The return strand of a conveyor belt runs onto the tail roller from below. This cover shuts off that place from underneath.

- Datum: the ends of the two side rails, and the centre line between them. The rails are 220 apart and 30 wide.
- Strips 5 thick and 16 wide lie under both rails and the end blocks that lengthen them, from 176 inward to 70 beyond the rails' ends, centred 125 from the centre line. The cover is screwed up through them with M6, 13 and 165 inward of the rails' ends.
- The belt is 200 wide, its lower face 3 mm above the strips' underside, and moves outward. Its laced joint must not catch on an edge.
- The roller's axis stands 45 to 70 beyond the rails' ends; cover it in every position.
- The conveyor's legs begin 195 inward.
- A hand pressing up with 50 N must not push the cover onto the belt.
- Twelve a year.

The cover is one sheet of 3 mm 5052, 266 wide, so that it ends flush with the outer edges of the strips. It reaches from 5 mm short of the legs to 70 mm beyond the rails' ends, under the roller's axis at its outermost.

The belt comes from the leg side, so that edge is folded down by 14 mm between the rails. The joint then meets a round bend instead of a cut edge.

Stiffness settles the thickness. Taken as a beam 246 wide on a 250 span, I = 246 × 3³ / 12 = 554 mm⁴, and 50 N bends it by 0.4 mm of the 3 mm gap. The fold stiffens the inner edge, where the belt's sag takes about 2 mm of the gap; the outer edge gives more. Pressed in its middle, that free edge would bend by about 0.061 × 50 × 250² / 52 400 = 3.6 mm in 2 mm sheet, whose plate stiffness is 52 400 N mm. It would overrun the gap by 0.6 mm and touch the belt. The 3 mm sheet brings this down to 3.6 × (2 / 3)³ = 1.1 mm, and leaves 1.9 mm of the gap. Both edges are to be tested.

Laser and one bend make it. It is anodised, and four plain 6.6 holes let it come off for cleaning.

CAD program (build123d, mm):

```python
"""Tail cover. Shuts in the return strand from the legs to the tail roller, wherever the take-up stands. Its top is z = 0; the inner edge, which the belt meets first, is folded down. x counts from the conveyor's middle: the rails end at x = -645, and outward is -x."""

from build123d import *

GRID = 30
LENGTH, INSIDE_W = 1500, 220
RAIL_H = 70
RAIL_IN = INSIDE_W / 2
RAIL_Y = (INSIDE_W + GRID) / 2
NOSE_X = (LENGTH - RAIL_H) / 2
COVER_T, COVER_EDGE, COVER_X1, COVER_LIP, COVER_SCREW_X = 3, 133, -455, 14, (-632, -480)
CLEAR = {3: 3.4, 4: 4.5, 5: 5.5, 6: 6.6, 8: 9}
X = Vector(1, 0, 0)
Y = Vector(0, 1, 0)
SIDES = (-1, 1)


def angle_section(a, b, t):
    """Sheet folded to an L with an inside radius of t: its heel at the origin, its legs along x and y."""
    with BuildSketch() as section:
        with Locations((a, b)):
            RectangleRounded(2 * a, 2 * b, 2 * t)
            RectangleRounded(2 * (a - t), 2 * (b - t), t, mode=Mode.SUBTRACT)
        Rectangle(a, b, align=Align.MIN, mode=Mode.INTERSECT)
    return section.sketch


fold = COVER_X1 - COVER_LIP
with BuildPart() as cover:
    with BuildSketch():
        with Locations(((fold - NOSE_X) / 2, 0)):
            RectangleRounded(fold + NOSE_X, 2 * COVER_EDGE, 3)
        with Locations(*[(x, side * RAIL_Y) for x in COVER_SCREW_X for side in SIDES]):
            Circle(CLEAR[6] / 2, mode=Mode.SUBTRACT)
    extrude(amount=-COVER_T)
    extrude(Plane((COVER_X1, 0, 0), -X, -Y) * angle_section(COVER_LIP, COVER_LIP, COVER_T), RAIL_IN, both=True)

result = cover.part
```
